We need the front end of a model submarine's dry hull, 120 a year. It closes a PVC pipe, 110 mm outside and bored to 105 mm, against 2 m of water (0.02 MPa).

Measure from the pipe's mouth and axis. A bulkhead fills the bore from 8 mm inwards, with M3 threads 46 mm to each side and a 3 mm hole behind each pair of lamp leads. The pipe's top has a notch 4.2 mm wide and 4 mm long.

Three porthole rims sit on the front. One, 21 mm across with a 17 mm spigot, looks straight ahead. Two, 16 mm with 13 mm spigots, look 27 degrees to either side and 17 down. The spigots are 2 mm long.

A frame of 1.5 mm wire stands in the bow at 45 mm to each side and 9 down, and at 16 and 43 down. Two pairs of 0.8 mm lamp leads enter 45 mm to each side, 15.5 down. A dummy camera hangs 34 mm ahead.

The bow must be tight and carry ports at odd angles, so I print it in dense resin, dome up; supports then mark only the inside and the undersides of flange and key, which I rub flat before they meet the pipe.

A spigot of 104.7 mm, 8 mm long, fills the bore up to the bulkhead, and a 3 mm flange covers the pipe's end. A 4 mm key in the notch sets the ports upright. Two 3.4 mm holes let screws pull the bow onto the bulkhead. Epoxy seals the joint, and a bonded washer under each screw's head seals its hole.

The dome has a radius of 48 mm and a 3 mm wall. Water stresses it to 0.02 x 48/(2 x 3) = 0.16 MPa, so stiffness in handling sets the wall. Each rim gets a flat seat, raised up to 0.6 mm from the dome, so that at least 3.2 mm of wall stays behind it.

Round the 76 mm opening, flange and spigot form a solid ring 11 mm deep. The frame's holes go only 5 mm into it and stay blind. The lamp leads need through holes, 3 mm wide, and the outer 8 mm of these are filled with potting.

The part in build123d (millimetres):

```python
"""Bow. x runs forward along the pipe's axis, with the pipe's mouth at x = 334; y is to port, z up."""

from math import sqrt
from build123d import *

GLUE = 0.1  # bond line
PRINT_PLAY = 0.3  # taken off the printed spigot's diameter, so that it enters the pipe's bore
SIDES = (-1, 1)  # starboard, port
M3_CLEAR = 3.4
HULL_D = 110
HULL_L = 337
HULL_R = HULL_D / 2
BOW_FLANGE = 3
PIPE_L = HULL_L - BOW_FLANGE
SEAT_D = 105
DOME_R, DOME_H, DOME_WALL = 48, 22, 3
DOME_X = HULL_L + DOME_H - DOME_R  # centre of the sphere
BOW_SCREW_Y = 46
BOW_SPIGOT_D, BOW_SPIGOT_L, DOME_ROOM_R = SEAT_D - PRINT_PLAY, 8, 38
BOW_KEY = (2, 4)  # length without its round end, and width: it clocks the bow in the notch in the pipe's top
BIG_PORT_D, BIG_PANE_D = 21, 15
SMALL_PORT_D, SMALL_PANE_D = 16, 11
SMALL_PORT_YAW, SMALL_PORT_DIP = 27, 17
FRAME_WIRE = 1.5
FRAME_Y = 45
FRAME_Z = -9
STRUT_Y, STRUT_Z = 16, -43
WIRE_SOCKET = 5  # depth of the holes that wire ends are glued into
LAMP_DROP = 6.5
POTTING_D = 3
BOTTOM = (Align.CENTER, Align.CENTER, Align.MIN)
TOP = (Align.CENTER, Align.CENTER, Align.MAX)
FORWARD = Rot(0, 90, 0)


def half_section(outside, inside=()):
    """The section of a turned piece about z. Both outlines are (diameter, z) and rise in z; without an inside it is solid."""
    inside = inside or [(0, outside[0][1]), (0, outside[-1][1])]
    with BuildSketch(Plane.XZ) as section:
        Polygon(*[(d / 2, z) for d, z in [*outside, *inside[::-1]]], align=None)
    return section.sketch


KEY_NOTCH = (2 * BOW_KEY[0] + BOW_KEY[1], BOW_KEY[1] + 2 * GLUE)  # a slot, half of it in the pipe's end


def port_seat(d):
    """From the dome's centre to the flat that a porthole's rim sits on."""
    return round(sqrt(DOME_R**2 - (d / 2) ** 2), 1) + 0.6


BIG_PORT = Pos(DOME_X, 0, 0) * FORWARD * Pos(Z=port_seat(BIG_PORT_D))
SMALL_PORTS = [Pos(DOME_X, 0, 0) * Rot(Z=side * SMALL_PORT_YAW) * Rot(Y=90 + SMALL_PORT_DIP) * Pos(Z=port_seat(SMALL_PORT_D)) for side in SIDES]
FRAME_FEET = [(side * y, z) for y, z in ((FRAME_Y, FRAME_Z), (STRUT_Y, STRUT_Z)) for side in SIDES]
LAMP_AXES = [(side * FRAME_Y, FRAME_Z - LAMP_DROP) for side in SIDES]

spigot_x = PIPE_L - BOW_SPIGOT_L
with BuildPart() as bow:
    revolve(FORWARD * half_section([(BOW_SPIGOT_D - 2, spigot_x), (BOW_SPIGOT_D, spigot_x + 1), (BOW_SPIGOT_D, PIPE_L), (HULL_D, PIPE_L),
                                    (HULL_D, HULL_L)]), Axis.X)
    fillet(bow.edges().group_by(Axis.X)[-1], 1.2)
    with BuildSketch():
        with Locations((DOME_X, 0)):
            Circle(DOME_R)
        with Locations((PIPE_L, 0)):
            Rectangle(DOME_R, DOME_R, align=Align.MIN, mode=Mode.INTERSECT)
    revolve(axis=Axis.X)
    with BuildSketch():  # the dry room inside
        with Locations((DOME_X, 0)):
            Circle(DOME_R - DOME_WALL)
        with Locations((spigot_x, 0)):
            Rectangle(DOME_R, DOME_ROOM_R, align=Align.MIN, mode=Mode.INTERSECT)
    revolve(axis=Axis.X, mode=Mode.SUBTRACT)
    for place, d, pane in [(BIG_PORT, BIG_PORT_D, BIG_PANE_D), *[(place, SMALL_PORT_D, SMALL_PANE_D) for place in SMALL_PORTS]]:
        with Locations(place):
            Cylinder(d / 2 + 0.3, DOME_WALL - 0.5, align=TOP)
            Cylinder(d / 2 + 0.3, 3, align=BOTTOM, mode=Mode.SUBTRACT)
            Hole(pane / 2 + 1 + GLUE, 6)
    with Locations(Plane.YZ.offset(HULL_L)):
        with Locations(*[(side * BOW_SCREW_Y, 0) for side in SIDES]):
            Hole(M3_CLEAR / 2, BOW_FLANGE + BOW_SPIGOT_L)
        with Locations(*FRAME_FEET):
            Hole(FRAME_WIRE / 2 + GLUE, WIRE_SOCKET)
        with Locations(*LAMP_AXES):  # the lamps' leads are potted in these
            Hole(POTTING_D / 2, BOW_FLANGE + BOW_SPIGOT_L)
    with BuildSketch(Plane.XY.offset(BOW_SPIGOT_D / 2 - 1)):
        with Locations((PIPE_L, 0)):
            SlotOverall(KEY_NOTCH[0] - 2 * GLUE, BOW_KEY[1])
            Rectangle(KEY_NOTCH[0], BOW_KEY[1], align=(Align.MAX, Align.CENTER), mode=Mode.INTERSECT)
    extrude(amount=HULL_R - GLUE - BOW_SPIGOT_D / 2 + 1)

result = bow.part
```
